In a robotic hand, a bronze nut slides on an anodised aluminium rail to swing the thumb. The link it drives lies 7.95 mm to one side of the screw, so 360 N tries to yaw the nut by 2.9 N m. A lip on the nut, from x = -1.5 to 10.5, already bears on one flank of the rail. The part wanted here bears on the other.

Datum: the nut's rear face x = 0, screw axis y = 0.

- Seat: the nut's flat side, z = 3.44, with M1.6 threads at (1.7, -4.2) and (7.3, -4.2). The nut is 9 mm long.
- Rail: flank at z = 3.4, top at y = -6.04. A plate lies below at y = -8.3.
- Above y = 0.5 runs a position sensor.
- Behind the nut, 3 mm is free at the end of travel. At the other end, a thrust bearing on the screw, 8 mm across, stands 0.7 mm ahead of the nut.
- It must go on after the nut is on its closed rail, and shut in a 2 mm pin at (4.5, -3.7).
- Greased sliding over 10.5 mm; 100 a year.

A flat plate screwed to the nut's side is enough, because the seat already stands 0.04 mm outside the rail's flank. No step has to be machined.

I cut it by laser from 2 mm phosphor bronze, which slides well on the anodised rail. The holes are drilled 1.7 mm and countersunk to 3.1 mm for the M1.6 heads.

Length matters most. The yaw is taken as a pair of forces at opposite ends of the lip and this plate. Over the nut's own 9 mm they would be at least 2,900 / 9 = 320 N. I let the plate overhang by 1.5 mm at each end, as the lip does, and over 12 mm they fall to about 240 N.

The lower edge at y = -8 covers nearly 2 mm of the rail's flank and clears the plate by 0.3 mm. The top stops at y = -1.8, below the sensor, and narrows to the nut's length, so that the front overhang clears the thrust bearing. The solid middle closes the pin's hole.

The model, in build123d:

```python
"""Nut keeper. x and y are the brief's; z = 0 is the middle of the plate, 4.44 mm from the screw axis, and the face at z = -1 lies on the nut."""

from collections import defaultdict, namedtuple
from build123d import *

X, Y, Z = Vector(1, 0, 0), Vector(0, 1, 0), Vector(0, 0, 1)
Bore = namedtuple("Bore", "at into d depth kind sink blind far", defaults=("drill", 0, False, False))
PITCH = {1.6: 0.35, 2: 0.4, 3: 0.5, 4: 0.7, 6: 1}  # ISO metric coarse
SINK_16 = 3.1
NUT_L = 9
BRONZE_T = 2  # the plate's thickness
SLIPPER_X = (-1.5, NUT_L + 1.5)
SLIPPER_Y = (-8, -4.8)
KEEPER_TOP, KEEPER_SCREWS = -1.8, ((1.7, -4.2), (NUT_L - 1.7, -4.2))


def spot(frame, x=0, y=0, z=0):
    return (frame * Pos(x, y, z)).position


def way(frame, direction):
    return spot(frame, *direction) - frame.position


def rounded(points, corner):
    with BuildSketch() as face:
        Polygon(*points, align=None)
        if corner:
            fillet(face.vertices(), corner)
    return face.sketch


SIDE = Plane.XY  # a side view: x, y, and z through it
PLAN = Plane(origin=(0, 0, 0), x_dir=X, z_dir=-Y)  # a plan: x, z, and y through it


def prism(view, sketch, span, mode=Mode.ADD, frame=Pos()):
    """Extrudes a sketch through a view, over the span of the third coordinate."""
    through = Y if view is PLAN else view.z_dir
    extrude(frame * Pos(through * min(span)) * view.location * sketch, amount=max(span) - min(span), dir=way(frame, through), mode=mode)


def both(half):
    return -half, half


def pilot(d, kind):
    """The drill for a hole that is then tapped or reamed."""
    return round({"drill": d, "ream": round((d - 0.15) * 20) / 20, "tap": d - PITCH.get(d, 0)}[kind], 2)


def run_out(d, kind):
    """How far that drill goes on past a blind thread or fit."""
    return {"drill": 0, "ream": 0.6, "tap": 2 * PITCH.get(d, 0)}[kind]


def drill(bores):
    """Cuts the holes. A thread is drawn at its major diameter."""
    patterns, base = defaultdict(list), (Align.CENTER, Align.CENTER, Align.MIN)
    for bore in bores:
        patterns[bore[2:]].append(Plane(origin=bore.at, z_dir=bore.into))
    for (d, depth, kind, sink, blind, far), places in patterns.items():
        with Locations(*places):
            Cylinder(d / 2, depth, align=base, mode=Mode.SUBTRACT)
            if sink:
                Cone(sink / 2, d / 2, (sink - d) / 2, align=base, mode=Mode.SUBTRACT)
            if far:
                with Locations((0, 0, depth - (sink - d) / 2)):
                    Cone(d / 2, sink / 2, (sink - d) / 2, align=base, mode=Mode.SUBTRACT)
            if blind and kind != "drill":
                Cylinder(pilot(d, kind) / 2, depth + run_out(d, kind), align=base, mode=Mode.SUBTRACT)


def flat_link(outline, thickness, bores):
    with BuildPart() as link:
        prism(SIDE, outline, both(thickness / 2))
        drill(bores)
    return link.part


KEEPER_BORES = [Bore((*at, BRONZE_T / 2), -Z, 1.7, BRONZE_T, "drill", SINK_16) for at in KEEPER_SCREWS]

(rear, front), (low, high) = SLIPPER_X, SLIPPER_Y

result = flat_link(rounded([(rear, low), (front, low), (front, high), (NUT_L, KEEPER_TOP), (0, KEEPER_TOP), (rear, high)], 0.5), BRONZE_T, KEEPER_BORES)
```
